A robot's forearm must be caught at both ends of its swing if the controller fails. Design the fixed stop; 60 a year.

Datum: the elbow axis, and z = 0 on the upper arm's end wall, which is 7 mm of aluminium and can be drilled to suit. Zero degrees is the middle of the stop.

A lug on the forearm swings to either side of the 180° direction. Its flanks are radial, it spans radii 40 to 56, and it hangs down to z = 14. It must meet a buffer at +96° and at −96°. The buffers are bought: Ø13, 12 long, on an M4 stud 6 long. They should be struck at about radius 50 and z = 20.5.

A hit at 90°/s is taken as a 3 kN blow along the buffer.

Room: a gear flange fills radius 42 inward, a fixed ring starts at radius 58, and the forearm's face passes at z = 30.

The blow is 3 kN, 20.5 mm above the wall, so the stop has to resist shear and tilt separately. It is a curved bar milled from 6061, 13 mm wide on radius 51. That leaves 2.5 mm to the gear and 0.5 mm to the ring.

Each end is cut parallel to the lug's flank as it arrives and lies one buffer length behind it, so the buffer is struck squarely. The ends are 27.5 mm high, which backs the whole buffer and clears the forearm by 2.5 mm. The middle is never hit and is cut down to an 8 mm sole.

Two Ø8 hardened pins at ±52° take the shear. The blow passes 93 mm from the far pin and the pins are 80 mm apart, so the near one takes 3,000 × 93 / 80 = 3.5 kN; over 8 by 7 mm of wall that is 62 MPa. One pin sits in a slot for easy fitting. The slot lies across the blow, so that pin still carries its share. Four M5 screws, two through the ends and two through the sole, hold against tilt.

CAD program (CadQuery, mm):

```python
"""Elbow stop."""

import math
import cadquery as cq

PITCH = {3: 0.5, 4: 0.7, 5: 0.8, 6: 1}  # ISO 261 coarse
CLEARANCE = {3: 3.4, 4: 4.5, 5: 5.5, 6: 6.6, 16: 17.5}  # ISO 273 medium
COUNTERBORE = {3: 6.5, 4: 8, 5: 10, 6: 11}


def polar(r, angle, centre=(0, 0)):
    return centre[0] + r * math.cos(math.radians(angle)), centre[1] + r * math.sin(math.radians(angle))


STOP_PIN_D = 8
ELBOW_PIN_L = 16
ELBOW_RANGE = (-110, 30)
OVERRUN = 3
PIN_SLOT = 1  # one dowel of a pair lies in a slot this much longer than wide
DRUM_D = 135
ELBOW_WALL = 7
ELBOW_LUG_HALF = 11
ELBOW_STOP_R, ELBOW_STOP_WIDTH, ELBOW_STOP_H, ELBOW_STOP_SOLE, ELBOW_STOP_NOTCH = 51, 13, 27.5, 8, 56
BUFFER_L = 12
BUFFER_STUD = 6
BUFFER_Z = 20.5
ELBOW_STOP_HALF = 180 - (ELBOW_RANGE[1] - ELBOW_RANGE[0]) / 2 - OVERRUN - ELBOW_LUG_HALF
STOP_END_SCREWS, STOP_SOLE_SCREWS, STOP_PINS = ((-angle, angle) for angle in (64, 20, 52))
STOP_PIN_PLACES = [polar(ELBOW_STOP_R, a) for a in STOP_PINS]

base = cq.Workplane("XY")
top = cq.Workplane("XY", origin=(0, 0, ELBOW_STOP_H))
sole = cq.Workplane("XY", origin=(0, 0, ELBOW_STOP_SOLE))

apex = (BUFFER_L / math.sin(math.radians(ELBOW_STOP_HALF)), 0)  # each end lies parallel to the lug's flank as it meets
gap = (
    base.polyline([
        apex,
        polar(DRUM_D, ELBOW_STOP_HALF, apex),
        (-DRUM_D, DRUM_D),
        (-DRUM_D, -DRUM_D),
        polar(DRUM_D, -ELBOW_STOP_HALF, apex),
    ])
    .close()
    .extrude(ELBOW_STOP_H)
)
notch = sole.rect(3 * DRUM_D, ELBOW_STOP_NOTCH).extrude(ELBOW_STOP_H - ELBOW_STOP_SOLE)

stop = (
    cq.Workplane("XY")
    .circle(ELBOW_STOP_R + ELBOW_STOP_WIDTH / 2)
    .circle(ELBOW_STOP_R - ELBOW_STOP_WIDTH / 2)
    .extrude(ELBOW_STOP_H)
    .cut(gap)
    .cut(notch)
)

# screws at the ends and in the sole
stop = (
    stop.copyWorkplane(top)
    .pushPoints([polar(ELBOW_STOP_R, a) for a in STOP_END_SCREWS])
    .cboreHole(CLEARANCE[5], COUNTERBORE[5], 5.5)
    .copyWorkplane(sole)
    .pushPoints([polar(ELBOW_STOP_R, a) for a in STOP_SOLE_SCREWS])
    .hole(CLEARANCE[5])
)

# dowels: a reamed hole, and a slot that points at it
pin_d = STOP_PIN_D + 0.02
pin_depth = ELBOW_PIN_L - ELBOW_WALL + 1
stop = (
    stop.copyWorkplane(base)
    .pushPoints(STOP_PIN_PLACES[:1])
    .circle(pin_d / 2)
    .cutBlind(pin_depth)
    .copyWorkplane(base)
    .pushPoints(STOP_PIN_PLACES[:1])
    .circle((pin_d - 0.2) / 2)
    .cutBlind(pin_depth + 1)
    .copyWorkplane(base)
    .pushPoints(STOP_PIN_PLACES[1:])
    .slot2D(pin_d + PIN_SLOT, pin_d, 90)
    .cutBlind(pin_depth)
)

# tapped holes for the buffers, square to the end faces
thread_depth = BUFFER_STUD + 1
for side in (-1, 1):
    along = cq.Vector(*polar(1, side * ELBOW_STOP_HALF), 0)
    normal = cq.Vector(*polar(1, side * (ELBOW_STOP_HALF + 90)), 0)
    origin = along * math.sqrt(ELBOW_STOP_R ** 2 - BUFFER_L ** 2) - normal * BUFFER_L + cq.Vector(0, 0, BUFFER_Z)
    seat = cq.Workplane(cq.Plane(origin, along, normal))
    stop = (
        stop.copyWorkplane(seat)
        .circle(4 / 2)
        .cutBlind(-thread_depth)
        .copyWorkplane(seat)
        .circle((4 - PITCH[4]) / 2)
        .cutBlind(-(thread_depth + 3 * PITCH[4]))
    )

result = stop
```
